A 4.6 kg battery, 94 x 180 x 127 mm, sits in a drone's tray and is changed several times a day. One common cushion is wanted for all eleven places around it.

- The bay is 106 x 192 mm, with the battery in the middle. The side cushions should guide it without gripping.
- Above and below the battery, 5 mm is left, and there the cushions should hold it firmly.
- Four lie on the tray's floor. From the bay's centre, each has a strip of floor from x = 28 to 53 and y = 32 to 96. A tray screw with a 6.9 mm head at (38, 70) must stay within reach of a driver.
- Landings press the battery down with 270 N over these four.
- Yearly need: 1,100.

The floor places are the tightest, so they set the shape, and the other seven use the same piece. One size for 1,100 pads a year justifies a simple steel-rule die, which cuts them from foam strip at a stroke.

The pad is 6 mm thick. That just fills the gap at the battery's sides, so it guides without gripping. In the 5 mm gaps above and below it is squeezed by 1 mm and holds the pack down.

At 60 x 24 mm it suits the strip of floor, overlapping the edge by only 2 mm when centred on the screw. A 9 mm hole, 7 mm off centre, bares the screw's head while the pad stays clear of the bay's end. The battery rests on roughly 4,000 mm² of the four pads, so 270 N makes about 70 kPa. The corners have a 2 mm radius.

CAD program (CadQuery, mm):

```python
"""Battery pad."""

import cadquery as cq

PAD_SIZE, PAD_T, PAD_CORNER, PAD_HOLE = (60, 24), 6, 2, (7, 9)  # place and size of the hole that bares a tray screw

result = (
    cq.Workplane("XY")
    .rect(*PAD_SIZE)
    .extrude(PAD_T)
    .edges("|Z")
    .fillet(PAD_CORNER)
    .cut(cq.Workplane("XY").center(PAD_HOLE[0], 0).circle(PAD_HOLE[1] / 2).extrude(PAD_T))
)
```
